Please design the support that holds a robot's charging port against the push of its dock.

The datum is on top of the 3 mm aluminium base plate, in the plane where the port's back seats, at mid-width. The port has two bosses at x ±13, 42 mm up, which take 3.5 mm tapping screws from the front. The base plate has M4 nuts at x ±11, 15 mm forward of the seat. Castor supports fill the space beyond x ±21 from 8 mm forward of it.

Two sprung contacts press forward on the port with 40 N together, centred 42 mm up. This happens several times a shift, and the port must not shift noticeably. The air is dry and dusty. 3,000 a year.

An angle is enough: an upright for the port and a foot for the plate. It is laser-cut from 2 mm DC01, bent once and zinc-plated, so it needs no tool of its own.

It is 40 mm wide, which leaves 1 mm to the castor support on each side. The upright is 50 mm high and the foot 24 long.

The dock's push bends it by 40 N × 42 mm = 1,680 N mm. The weakest section is across the foot's two 4.5 mm holes, where 31 mm of width remains: 1,680 / (31 × 2² / 6) = 81 MPa, below the 140 MPa at which this steel starts to yield. Bending of the upright and the foot together moves the port by about 0.4 mm.

The upper holes are 4 mm, to clear the tapping screws.

The part in build123d (millimetres):

```python
"""Port bracket. y points forward and z up; the datum on top of the base plate lies at (0, -216, 22)."""

from build123d import *

PORT_BOSS_X = 13
PORT_BOSS_Z = 64
PORT_SEAT_Y = -216
PORT_BRACKET_W, PORT_BRACKET_TOP, PORT_BRACKET_FOOT, PORT_BRACKET_SCREW = 40, 72, 24, (11, -201)
SHEET = 2
BEND_R = 2
PLATE_Z = 19
PLATE_T = 3
PLATE_TOP = PLATE_Z + PLATE_T
CLEAR = {2: 2.4, 3: 3.4, 4: 4.5, 5: 5.5, 6: 6.6}  # clearance holes
PORT_FEET = [(s * PORT_BRACKET_SCREW[0], PORT_BRACKET_SCREW[1]) for s in (-1, 1)]


def facing_back(y, x=0, z=0):
    """Its x is x, its y is up, and its z points to the tail."""
    return Location((x, y, z), (90, 0, 0))


def bent(points, t, radius):
    """The section of a bent sheet about its middle line."""
    with BuildSketch() as section:
        with BuildLine():
            FilletPolyline(*points, radius=radius + t / 2)
        trace(line_width=t)
    return section.sketch


seat, low = PORT_SEAT_Y + SHEET / 2, PLATE_TOP + SHEET / 2
with BuildPart() as bracket:
    extrude(Plane.YZ * bent([(PORT_SEAT_Y + PORT_BRACKET_FOOT, low), (seat, low), (seat, PORT_BRACKET_TOP)], SHEET, BEND_R), amount=PORT_BRACKET_W / 2, both=True)
    fillet(bracket.edges().filter_by(Axis.Y).group_by(Axis.Z)[-1], 4)
    with Locations(*[(*p, low) for p in PORT_FEET]):
        Cylinder(CLEAR[4] / 2, SHEET, mode=Mode.SUBTRACT)
    with Locations(*[facing_back(seat, s * PORT_BOSS_X, PORT_BOSS_Z) for s in (-1, 1)]):
        Cylinder(2, SHEET, mode=Mode.SUBTRACT)

result = bracket.part
```
